Job: seat the front end of a slide's fixed rail on its deck, and carry a belt idler and an end stop.

Datums: the rail's front end (distances run rearward), its centre line, the deck.
- Rail: 20 mm wide, back 7 mm above the deck; M3 × 8 screw from above at 25 mm.
- A moving member 12 mm wide passes over the front end, 10 mm above the deck.
- Deck: 2.5 mm thick, ending level with the rail's front end and 11 mm to the belt side; M4 × 8 screws from below. 4 mm holes at 16 mm, in rows 3 mm to the belt side and 5, 21 and 29 mm to the far side.
- Idler: M4 × 30 screw and lock nut, crosswise at 6 mm, 3.5 mm up. Its 11 mm pack starts 12 mm to the belt side. Pull: 310 N rearward, 17.5 mm from the centre line.
- Stop: M4 × 8 cap screw, 2.5 mm ahead of the rail and 14.5 mm to the far side, head seated 11 mm up; 95 N forward.
- Indoors; 200 a year.

The idler pulls beside the rail, and 310 N × 17.5 mm gives 5.4 N m of twist. A single deck bolt would leave that to the rail and its thin lips. So the 7 mm plate has an ear on the far side, and two M4 bolts 24 mm apart take the twist: about 500 N on the near one and 190 N on the far one.

At 200 a year I print it in PETG, standing on its nose. The idler's screw then presses the layers together instead of parting them. Brass bushes take the rail, deck and stop screws. The lock nut sits in a window whose slanted walls keep it from turning.

A pocket 4 mm deep holds the last 30 mm of the rail. It has 0.1 mm of play on the far side and 0.25 mm on the belt side, so the thin lip there stands clear. The front rim is cut down to 9 mm above the deck over a width of 16 mm, to pass the moving member. The stop screw stands on a block 11 mm high.

The part in FreeCAD (millimetres):

```python
"""Front base insert."""

import math
import FreeCAD as App
import Part
from FreeCAD import Vector

GRID = 8
BASE_L = 360
M3 = 3
M4 = 4
M4_CLEAR = 4.3
M4_NUT_AF = 7.1  # an ISO 10511 nut is pushed home in it
BUSH_HOLE = {M3: 4, M4: 5}  # for heat-set brass bushes, whose knurls melt into it
CAP_HEAD = 7  # ISO 4762 M4
LEAD_IN = 0.4  # chamfer on bores and pockets
RAIL_L = 300
RAIL_W = 20
RAIL_WEB = 2
RAIL_HOLE_INNER = 25  # rail screw from the rail's end
INSERT_T = 7
LIP_H = 4
LIP_T = 2
INSERT_W = RAIL_W + 2 * LIP_T
INSERT_GRIP = 30  # length along the rail
FRONT_NOSE = 7  # length beyond the rail
INSERT_R = 1
LIP_PLAY = 0.25  # on the belt's side
WALL_PLAY = 0.1  # on the far side, where the rail is located
LUG_GAP = 0.6  # from the rail's side to where the stop screw's seat begins, within the lip
LOWER_LUG = 17  # from the moving rail's rear end to the face of its lug, which strikes the stop screw
SEAT_W = 9  # of the wall that a stop screw stands on
SEAT_L = 22  # of that wall on the front base insert
LOWER_STROKE = 282  # the moving rail's travel between its stops
LOWER_STOP = RAIL_L - LOWER_STROKE - LOWER_LUG - CAP_HEAD / 2  # stop screws from the rail's end
STOP_Y = (RAIL_W + SEAT_W) / 2  # and from its middle
EAR_W = 14  # of the front base insert, on its far side
POCKET_END = 0.4  # play at the rail's end
RELIEF_W = 16  # lets the intermediate member through an end rim
AXLE_IN = 6  # idler screw from the rail's end
AXLE_L = 30
AXLE_TIP = 5.7  # of it lies in the lock nut and beyond
NUT_WINDOW = 5.3
TIP_ROOM = 1.5  # beyond the window
BEARING_W = 4
SHIM_T = 0.5
GUARD_T = 1
IDLER_STACK = 2 * (GUARD_T + SHIM_T + BEARING_W)
IDLER_NUT = AXLE_L - AXLE_TIP - IDLER_STACK  # lock nuts from the insert's belt side
SLIDE_Y = -13
FRONT_BOLTS = [(-43 * GRID, -2 * GRID), (-43 * GRID, GRID)]  # deck bolts, from the deck's rear end and middle


def rounded_plate(width, height):
    """Plate with rounded upright edges, from the insert's nose and belt side."""
    box = Part.makeBox(FRONT_NOSE + INSERT_GRIP, width, height, Vector(-FRONT_NOSE, -INSERT_W / 2, 0))
    return box.makeFillet(INSERT_R, [e for e in box.Edges if e.BoundBox.ZLength > height / 2])


def insert_blank():
    top = INSERT_T + LIP_H
    blank = rounded_plate(INSERT_W, top)
    pocket = Part.makeBox(2 * INSERT_GRIP, RAIL_W + LIP_PLAY + WALL_PLAY, LIP_H,
                          Vector(-POCKET_END, -RAIL_W / 2 - LIP_PLAY, INSERT_T))  # pocket for the rail
    blank = blank.cut(pocket)
    rim = [e for e in blank.Edges if e.CenterOfMass.z > top - 0.01
           and e.CenterOfMass.x > -1 and abs(e.CenterOfMass.y) < RAIL_W / 2 + 0.5]
    blank = blank.makeChamfer(LEAD_IN, rim)
    relief = Part.makeBox(4 * FRONT_NOSE, RELIEF_W, LIP_H,
                          Vector(-2 * FRONT_NOSE, -RELIEF_W / 2, INSERT_T + RAIL_WEB))
    return blank.cut(relief)


def axle_room(x, nut=IDLER_NUT):
    """Hole for an M4 screw across an insert, and the window for its lock nut, whose two slanted walls keep the nut from turning."""
    corner = M4_NUT_AF / math.sqrt(3)
    seat = -INSERT_W / 2 + nut
    hole = Part.makeCylinder(M4_CLEAR / 2, nut + NUT_WINDOW + TIP_ROOM,
                             Vector(x, -INSERT_W / 2, INSERT_T / 2), Vector(0, 1, 0))
    outline = [(corner + LEAD_IN, 0), (corner, LEAD_IN), (corner, INSERT_T / 2), (corner / 2, INSERT_T),
               (-corner / 2, INSERT_T), (-corner, INSERT_T / 2), (-corner, LEAD_IN), (-corner - LEAD_IN, 0)]
    points = [Vector(x + u, seat, v) for u, v in outline]
    window = Part.Face(Part.makePolygon(points + points[:1])).extrude(Vector(0, NUT_WINDOW, 0))
    return hole.fuse(window)


def bush_room(x, y, thread, from_pocket, wall=0):
    """Hole through the plate, and any wall on it, for a heat-set bush, with a lead-in on the face that it goes in by."""
    r = BUSH_HOLE[thread] / 2
    start = Vector(x, y, INSERT_T + wall if from_pocket else -wall)
    direction = Vector(0, 0, -1 if from_pocket else 1)
    hole = Part.makeCylinder(r, INSERT_T + 2 * wall, start, direction)
    return hole.fuse(Part.makeCone(r + LEAD_IN, r, LEAD_IN, start, direction))


blank = insert_blank()
rooms = [axle_room(AXLE_IN), bush_room(RAIL_HOLE_INNER, 0, M3, True), bush_room(LOWER_STOP, STOP_Y, M4, True, LIP_H)]
rooms += [bush_room(x + BASE_L, y - SLIDE_Y, M4, False) for x, y in FRONT_BOLTS]

# the plate runs on over the far bolt, which comes from below
plate = rounded_plate(INSERT_W + EAR_W, INSERT_T)
# seat of the stop screw
seat = Part.makeBox(SEAT_L, SEAT_W - LUG_GAP, LIP_H, Vector(-FRONT_NOSE, RAIL_W / 2 + LUG_GAP, INSERT_T))
body = plate.fuse(blank).fuse(seat).removeSplitter()
for room in rooms:
    body = body.cut(room)

result = body.removeSplitter()
Part.show(result)
```
